Over the knuckles of a powered left-hand glove lies a panel that must give as the fingers curl. From a point on the cuff's edge on the back of the hand, 24 mm in from the thumb side, x toward the fingertips and y toward the little finger, it is sewn to the wrist wrap along x = 85. The finger backs, 22.5 mm wide, continue from (104.4, -14.5), (110.5, 8), (96.4, 31.6) and (90.2, 55.6), heading -5.5, 0, 4.5 and 10 degrees. At each of these points the finger's first bellows holder is sewn on across the joint. On the thumb side it borders the thumb's cloth along a line from (85, -51.6), heading -18 degrees. The roots of the index and middle bellows, at (84, -12.5) and (90, 8), are sewn on across the seam with the wrap, each with its front pair of stitches in the panel, and each bellows pushes with 18 N. The web between thumb and index must stay free to spread. 20,000 gloves are made a year.

Stretch neoprene, 1.5 mm thick and faced with knit, gives with the knuckles and still holds the front stitches of the two bellows' roots. It is cut flat on a steel rule, since the back of the hand needs no moulded shape.

The front edge steps from finger to finger, because each finger's back starts at its own distance from the wrist. Between thumb and index a notch cuts the cloth back to 95 mm from the cuff, 10 mm ahead of the seam, and leaves the web beyond it bare. The cloth comes taut when stretched by a third. If it ran out over the web to 121 mm, 36 mm ahead of the seam, the 37 mm between thumb and index would give only 12 mm, and the thumb's cloth could swing out from the seam by only about 18 degrees. At the notch 30 mm give 10 mm, which is enough for 45 degrees. The index's back keeps its full 22.5 mm up to its first holder. The notch leaves bare about 33 mm of the edge of the index's cloth and 25 mm of the thumb's, up to where each drapes round its digit, and the designer of those pieces is asked to overlock both. The seam edge is about 111 mm long and spans the hand.

Beside the little finger a short edge turns down by 9 mm over a 4.5 mm radius. It carries the panel's side over into the finger's cloth, which drapes round the finger there.

CAD program (build123d, mm):

```python
"""Hand panel."""

import functools
import math
from build123d import *

CLOTH_T = 1.5
SEAM = 85
LEFT, RIGHT = 1, -1
EDGES = {LEFT: (30, 20), RIGHT: (-24, -18)}  # where the back turns down: y at the cuff, heading
FACET_R = 4
FACET_W = 20
THUMB_ROLL = 50
THUMB_AT = (55, 1)
WEB = [(95, -34)]  # the notch between thumb and index: its depth, and its corner beside the index
BELLOWS_Z = 11.5
ROOT_L, SECTION_L, DROOP = 20.5, 16.5, 4  # from holder to holder on the cloth. The droop is even, and each section is straight
SPARE = BELLOWS_Z * math.tan(math.radians(DROOP / 2))
STRIP_R = 4.5
FINGER = (22.5, 9, 14)
FACET = Pos(0, EDGES[RIGHT][0], -FACET_R) * Rot(0, 0, EDGES[RIGHT][1]) * Rot(THUMB_ROLL, 0, 0) * Pos(0, -FACET_W / 2, FACET_R)
DIGITS = {  # root socket, number of sections, whole curl
    "thumb": (FACET * Pos(*THUMB_AT), 6, 130),
    "index": (Pos(84, -12.5) * Rot(0, 0, -5.5), 7, 180),
    "middle": (Pos(90, 8), 7, 180),
    "ring": (Pos(76, 30) * Rot(0, 0, 4.5), 7, 180),
    "little": (Pos(70, 52) * Rot(0, 0, 10), 6, 170),
}


def tan(degrees):
    return math.tan(math.radians(degrees))


def edge_frame(side, x):
    """On the line where the back turns down, along it."""
    y, heading = EDGES[side]
    return Pos(x, y + x * tan(heading)) * Rot(0, 0, heading)


def bent_line(bends, top, inset):
    """The start of a row of bends, and each one's middle, end and end of flat, as (outward, z)."""
    here, points = Pos(0, top), [Pos(0, top)]
    for angle, radius, flat in bends:
        points += [here * Pos(0, -radius) * Rot(0, 0, -angle * t) * Pos(0, radius) for t in (0.5, 1)]
        here = points[-1] * Pos(flat, 0)
        points.append(here)
    return [tuple((p * Pos(0, -inset)).position)[:2] for p in points]


def turned_down(frame, side, bends, top, thickness, length):
    """Cloth that turns down to one side of a line."""
    outer, inner = ([(side * n, z) for n, z in bent_line(bends, top, inset)] for inset in (0, thickness))
    with BuildPart() as part:
        with BuildSketch(Plane(frame * Location(Plane.YZ))):
            with BuildLine():
                for line in (outer, inner):
                    for k, (_, _, flat) in enumerate(bends):
                        ThreePointArc(*line[3 * k:3 * k + 3])
                        if flat:
                            Line(*line[3 * k + 2:3 * k + 4])
                Line(outer[0], inner[0])
                Line(outer[-1], inner[-1])
            make_face()
        extrude(amount=length, dir=Plane(frame).x_dir)
    return part.part


def spot(place, x=0, y=0):
    return tuple((place * Pos(x, y)).position)[:2]


@functools.cache
def holders(digit):
    """The place of each holder's foot, from the root socket to the tip cap."""
    place, count, _ = DIGITS[digit]
    places, half = [place, place * Pos(ROOT_L, 0)], Rot(0, DROOP / 2, 0)
    for k in range(2, count + 1):
        places.append(places[-1] * half * Pos(SECTION_L, 0) * (half if k < count else Pos(SPARE, 0)))
    return places


def edge_bend(depth):
    return [(90, STRIP_R, depth - STRIP_R)]


def panel_edge():
    """Start and length of the panel's turned-down edge beside the little finger."""
    end = holders("little")[1] * Pos(0, FINGER[0] / 2 - STRIP_R)
    length = (end.position.X - SEAM) / Plane(end).x_dir.X - 0.2
    return end * Pos(-length, 0), length


def panel_outline():
    """The back of the hand, from the seam to each finger's first holder. The notch leaves the thumb's web bare."""
    half, (start, length), right = FINGER[0] / 2, panel_edge(), edge_frame(RIGHT, SEAM)
    first = {d: holders(d)[1] for d in DIGITS}
    web = [spot(right), spot(edge_frame(RIGHT, WEB[0][0])), *WEB, spot(first["index"], 0, -half)]
    knuckles = [spot(first["index"], 0, half), spot(first["middle"], 0, -half), spot(first["middle"], 0, half), spot(first["ring"], 0, -half), spot(first["ring"], 0, half), spot(first["little"], 0, -half)]
    return web + knuckles + [spot(start, length), spot(start), (SEAM, spot(start)[1] - 2)]


start, length = panel_edge()
with BuildPart() as panel:
    with BuildSketch():
        Polygon(*panel_outline(), align=None)
    extrude(amount=CLOTH_T, dir=(0, 0, -1))
    add(turned_down(start, LEFT, edge_bend(FINGER[1]), 0, CLOTH_T, length))

result = panel.part
```
